Before each cut, the spindle of a hand-operated dividing head is locked by two clamp pieces that an M8 screw draws together onto its tail; this is the far piece, the one the screw threads into. It slides in a blind 16 mm cross bore, whose axis passes 19 mm from the axis of the hardened 27.99 mm tail and at right angles to it; measured along the bore from the tail's axis, the other piece starts 2 mm to one side and the bore's floor lies 19 mm to the other. The screw pulls with up to 3.4 kN and must not turn the piece with it, among oil and fine chips, in 1,500 heads a year.

This piece has to grip a hardened tail, take the screw's 3.4 kN and stay put while the screw turns. I turn it from brass bar and mill the hollow; brass is softer than the tail, so the clamp wears and the spindle doesn't.

The hollow has the tail's own diameter, 27.99 mm, so it bears on a surface and not on a line. The tail lying in it also keeps the piece from turning. An outside diameter of 15.97 mm leaves 0.03 mm to slide in the bore.

The inner face stands 2 mm from the tail's axis, which leaves 4 mm between the two pieces for tightening. At 15 mm long, the piece ends 2 mm short of the floor. The M8 thread runs its full length: 3,400 N / (0.5 x π x 8 x 15 mm²) = 18 MPa in shear. The hollow leaves 1.15 mm of brass beside the thread.

The part in FreeCAD (millimetres):

```python
"""Tapped cotter: the clamp piece that the screw threads into.

Z is the bore's axis, with z = 0 at the inner face; the tail's axis runs along Y at x = -19, z = 2.
"""

import FreeCAD as App
import Part
from FreeCAD import Vector

PLAY = 0.03
SNUG = 0.02
EDGE = 0.5
REGISTER_D = 30
DIAL_BORE = 36
BEARING_D = 35
WHEEL_BORE = 32
TAIL_D = 25
REAR_D = 28
REAR_PLAY = 0.01
JOURNALS = (TAIL_D - PLAY, REAR_D - REAR_PLAY, WHEEL_BORE - SNUG, BEARING_D + SNUG, DIAL_BORE - SNUG, REGISTER_D - PLAY)
LOCK_Z = 19
LOCK_BORE = 16
LOCK_D = 8
COTTER_D = LOCK_BORE - PLAY
COTTER_Y = 2
COTTER_L = 15

hole = LOCK_D

piece = Part.makeCylinder(COTTER_D / 2, COTTER_L, Vector(0, 0, -COTTER_L))
rims = [e for e in piece.Edges if isinstance(e.Curve, Part.Circle)]
piece = piece.makeChamfer(EDGE, rims)
piece = piece.cut(Part.makeCylinder(hole / 2, COTTER_L, Vector(0, 0, -COTTER_L)))
journal = Part.makeCylinder(
    JOURNALS[1] / 2, COTTER_D, Vector(-LOCK_Z, -COTTER_D / 2, COTTER_Y), Vector(0, 1, 0)
)
piece = piece.cut(journal)

result = piece
Part.show(result)
```
